Please design the upper hinge shaft of a small motor-driven door. It turns the door and guides its top; the door's weight rests on a separate pivot below.

Datum: top face of the steel crank on the door, z up, mm. The crank fills z -8 to 0, with a 2 mm flange under it. Its hole is 8.2 across with two flats 6.2 apart, and an M4 set screw presses on one of them. Acetal bushes of 8.1 bore sit at z 2 to 7 and z 33 to 38. Between them is a bought belt pulley, bore 8, whose M4 set screw is at z 11.

The shaft is dropped in from above after the door is in place. It passes 2.6 N m and turns 105 degrees each way, unlubricated. When the open door is forced against its stop, the crank pushes the shaft sideways with up to 630 N. Quantity: 3,000 yearly.

Dry acetal bushes want a smooth shaft that cannot rust, so it is stainless 303, turned and then ground to 7.98 mm. That slides into the pulley's 8 mm bore and runs with 0.12 mm of play in the bushes.

It is 50 mm long. The lowest 12 mm have two flats 6 mm apart, which reach through crank and flange. Where they end, the round part is too wide for the crank's hole and lands on its top face. The shaft thus finds its own height when it is dropped in, and its top ends level with the upper bush at z 38.

The worst load is the sideways push. From the crank's middle to the lower bush's middle is 8.5 mm: 630 × 8.5 = 5.4 N m, or some 110 MPa in an 8 mm round and a little more at the flat above it, which 303 takes.

A third flat, 6 mm long and centred on z 11, receives the pulley's set screw, so a burr there cannot lock the pulley on. Both ends have 0.5 mm chamfers to enter the bushes.

The part in build123d (millimetres):

```python
"""Hinge shaft. Two flats key its lower end into the door's crank, where a set screw clamps them; a third takes the pulley's set screw.
It is drawn upward from its lower end, which lies at z -12 from the crank's top face."""

from build123d import *

LEAD_IN = 0.5
HINGE_D = 8
HINGE_FLATS = 6
SHAFT_L, SHAFT_KEY, SHAFT_FLAT_Z, SHAFT_FLAT = 50, 12, 23, 6
UP = (Align.CENTER, Align.CENTER, Align.MIN)
CUT = Mode.SUBTRACT


def level(z):
    return Plane.XY.offset(z)


def oblong(width, height, radius=0, *at):
    with BuildSketch() as sketch:
        with Locations(*(at or [(0, 0)])):
            RectangleRounded(width, height, radius) if radius else Rectangle(width, height)
    return sketch.sketch


def pad(plane, sketch, depth, mode=Mode.ADD, **more):
    """Extrudes a sketch from a plane, in the piece that is being built."""
    return extrude(plane * sketch, amount=depth, mode=mode, **more)


with BuildPart() as shaft:
    Cylinder((HINGE_D - 0.02) / 2, SHAFT_L, align=UP)
    chamfer(shaft.edges().filter_by(GeomType.CIRCLE), LEAD_IN)
    pad(Plane.XY, oblong(HINGE_D, 2, 0, (0, HINGE_FLATS / 2 + 1), (0, -HINGE_FLATS / 2 - 1)), SHAFT_KEY, CUT)
    pad(level(SHAFT_FLAT_Z), oblong(HINGE_D, 2, 0, (0, HINGE_FLATS / 2 + 1)), SHAFT_FLAT / 2, CUT, both=True)

result = shaft.part
```
